This part carries the sliding fork of a bag gripper: it hangs under two guideway carriages and everything else is welded to it. From the midpoint between the carriages, each has four M6 threads, 12 mm deep, 35 mm across and 50 mm along the travel, centred 145 mm to either side. Below, a 540 mm wide upright sheet stands 53 to 57 mm ahead, with six 4 mm ribs at 51, 153 and 255 mm either side that run back to 57 mm behind; on top, 39 to 47 mm behind, a 90 mm wide lug takes 750 N from an air cylinder, 67 mm above the part. Each rib brings 29 N m from a 25 kg bag and a press on it. The fork slides 330 mm back; at the end of that stroke the 10 mm screw head of a stop on each rail stands 59 mm behind the midpoint and 145 mm to either side, and reaches down to the level of this part's top face. The part works in salt dust, and 600 are needed a year.

All neighbours meet this part on its two flat faces, so it is a flat plate, laser-cut in one pass. Stainless steel 304 resists dry salt dust and welds to a fork of the same steel without paint.

The outline is 540 x 120 mm. It follows the upright sheet's width, and leaves 3 mm beyond the sheet in front and beyond the ribs behind, for the welds. Eight 6.6 mm holes match the carriages' M6 threads. The heads of the outer four screws stand only 2.5 mm from the ribs at 153 mm, where a 3 mm weld would keep them from seating, so those ribs are left unwelded on their outer side for 20 mm at each head.

At the end of the stroke a straight rear edge would pass beneath the screw heads of the rail stops, overlapping them by 6 mm with no gap, and could catch on them. So the edge has two notches, 12 mm wide and 8 mm deep, which leave 1 mm at either side of each head and 2 mm ahead of it. They reach as far as the inner faces of the ribs at 153 mm, so the weld on those faces stops at the notch, 5 mm short of the rib's end.

The free span between the carriages is twisted. The cylinder brings 750 N x 67 mm = 50 N m, half to each side, and the inner rib there adds up to 29 N m. In 8 mm plate that gives 54,000 / (120 x 8² / 3) = 21 MPa, and thick plate warps less under the welds, which helps the carriages to run freely. The edges are broken on a mill, since fitters reach round them.

The part in FreeCAD (millimetres):

```python
"""Fork plate."""

import FreeCAD as App
import Part
from FreeCAD import Vector

CLEARANCE = {3: 3.4, 4: 4.5, 5: 5.5, 6: 6.6, 8: 9, 10: 11, 12: 13.5, 16: 17.5, 20: 22, 24: 26}
BEAM_X = 145
CARRIAGE_HOLES = (35, 50)  # beside the outer screws' heads the ribs stay unwelded for 20
FORK_PLATE = (540, 120, 8)
STOP_NOTCH = (16, 12)  # half of this slot's length lies in the plate, and clears a rail stop's screw head
SIDES = {1: "+Y", -1: "-Y"}


def grid(place, dx, dy):
    return [place + Vector(x, y, 0) for x in sorted({-dx / 2, dx / 2}) for y in sorted({-dy / 2, dy / 2})]


def slot(place, length, width, height):
    r = width / 2
    h = length / 2 - r
    a, b = place + Vector(r, -h, 0), place + Vector(r, h, 0)
    c, d = place + Vector(-r, h, 0), place + Vector(-r, -h, 0)
    wire = Part.Wire([
        Part.LineSegment(a, b).toShape(),
        Part.Arc(b, place + Vector(0, h + r, 0), c).toShape(),
        Part.LineSegment(c, d).toShape(),
        Part.Arc(d, place + Vector(0, -h - r, 0), a).toShape(),
    ])
    return Part.Face(wire).extrude(Vector(0, 0, height))


CARRIAGE_BOLTS = [p for s in SIDES for p in grid(Vector(s * BEAM_X, 0, 0), *CARRIAGE_HOLES)]

plate = Part.makeBox(*FORK_PLATE, Vector(-FORK_PLATE[0] / 2, -FORK_PLATE[1] / 2, 0))
plate = plate.makeFillet(4, [e for e in plate.Edges if e.BoundBox.ZLength > FORK_PLATE[2] / 2])
for p in CARRIAGE_BOLTS:
    plate = plate.cut(Part.makeCylinder(CLEARANCE[6] / 2, FORK_PLATE[2], p))
for s in SIDES:
    plate = plate.cut(slot(Vector(s * BEAM_X, -FORK_PLATE[1] / 2, 0), *STOP_NOTCH, FORK_PLATE[2]))

result = plate
Part.show(result)
```
